Ten electric leads cross over a turning axle inside a cart, and none may ever touch it. Design the piece that keeps them apart and holds each lead in its place.

The axle is 20 mm thick, and its centre lies 65 mm above a flat sheet floor. Taking the cart's middle as zero, the leads cross at -150, -110, -80, -55, -31, 9, 27, 45, 63 and 116 mm along the axle. They are 3 to 7 mm thick and run square to it.

Space is tight. Seen from the front, a cased unit on the left begins 36 mm in front of the axle's centre, and others stand on the floor behind it. On the right a pulley's hub begins at 188 mm. The piece must fix to the floor from above, in front of the axle. It carries only the leads' weight and a technician's tug. We build 10 carts a year.

A roof over the axle does both jobs. It is one piece of 1.9 mm 5052, laser-cut with all its holes and bent twice, into foot, front wall and roof.

Wall and roof each stay 4 mm clear of the axle, so the roof's top lies 80.9 mm above the floor. It spans from -180 to 140 mm, past the outermost leads and short of the pulley. Each lead has a pair of 3.2 mm holes, 8.5 mm apart, for a cable tie round lead and sheet.

The wall is cut away between two legs, each 26 mm wide. A 27 mm skirt remains under the roof and stiffens it across the 268 mm opening; a flat strip would sag under a tug. The feet reach 32.9 mm in front of the axle, within the 36 mm that are free, and each has one 4.5 mm screw hole.

The model, in build123d:

```python
"""Axle guard. Its two feet lie on z = 0, and the axle runs along x over y = 0."""

from build123d import *

RAIL_TOP = 100
CART_H = 130
TYRE_D = 114.4
TYRE_SQUASH = 0.2
AXLE_Z = RAIL_TOP + TYRE_D / 2 - TYRE_SQUASH
UNDER = AXLE_Z - CART_H / 2
PANEL_T = 1.9
AXLE_D = 20
GUARD_ENDS, GUARD_GAP, GUARD_LIP, GUARD_SKIRT, GUARD_LEG, GUARD_FOOT = (-180, 140), 4, 12, 27, 26, 17  # the roof over the rear axle, on which the leads are tied
GUARD_LANES = {"charge": -150, "battery": -110, "main": -80, "converter": -55, "arm": -31, "pole 1": 9, "pole 2": 27, "stop": 45, "relay": 63, "travel": 116}
TIE_LOOP = 7.5
TIE_STRAP = (1, 2.5)
TIE_HOLE = 3.2
CLEAR = {1.6: 1.8, 2: 2.4, 3: 3.4, 4: 4.5, 5: 5.5, 6: 6.6, 8: 9}
PX = (1, 0, 0)
ON = (Align.CENTER, Align.CENTER, Align.MIN)
CUT = Mode.SUBTRACT


def rod(d, z0, z1, mode=Mode.ADD):
    with Locations((0, 0, z0)):
        Cylinder(d / 2, z1 - z0, align=ON, mode=mode)


def bore(d, depth):
    rod(d, -depth, 0, CUT)


TIE_HOLES = [(s * (TIE_LOOP + TIE_STRAP[0]) / 2, 0) for s in (-1, 1)]
GUARD_WALL, GUARD_TOP = -AXLE_D / 2 - GUARD_GAP - PANEL_T, AXLE_Z - UNDER + AXLE_D / 2 + GUARD_GAP + PANEL_T  # its outer faces, from the axle and above the floor
GUARD_SCREWS = [(x, GUARD_WALL - GUARD_FOOT + 6) for x in (GUARD_ENDS[0] + GUARD_LEG / 2, GUARD_ENDS[1] - GUARD_LEG / 2)]


def bent_section(points, bends):
    """The section of a bent sheet; bends holds each bend's inner and outer corner, and the inner radius is one thickness."""
    with BuildSketch() as section:
        Polygon(*points, align=None)
        for inner, outer in bends:
            fillet(section.vertices().sort_by_distance(points[inner])[0], PANEL_T)
            fillet(section.vertices().sort_by_distance(points[outer])[0], 2 * PANEL_T)
    return section.sketch


(x0, x1), wall, top, t = GUARD_ENDS, GUARD_WALL, GUARD_TOP, PANEL_T
outline = [(wall - GUARD_FOOT, 0), (wall + t, 0), (wall + t, top - t), (GUARD_LIP, top - t), (GUARD_LIP, top), (wall, top), (wall, t), (wall - GUARD_FOOT, t)]
with BuildPart() as part:
    extrude(Plane.YZ.offset(x0) * bent_section(outline, [(6, 1), (2, 5)]), x1 - x0, dir=PX)
    with BuildSketch(Plane.XZ):
        with Locations(((x0 + x1) / 2, 0)):
            RectangleRounded(x1 - x0 - 2 * GUARD_LEG, 2 * (top - GUARD_SKIRT), 5)
    extrude(amount=GUARD_FOOT - wall, mode=CUT)
    with Locations(*GUARD_SCREWS):
        rod(CLEAR[4], 0, t, CUT)
    with Locations(*[(x, 0, top) for x in GUARD_LANES.values()]), Locations(*TIE_HOLES):
        bore(TIE_HOLE, t)

result = part.part
```
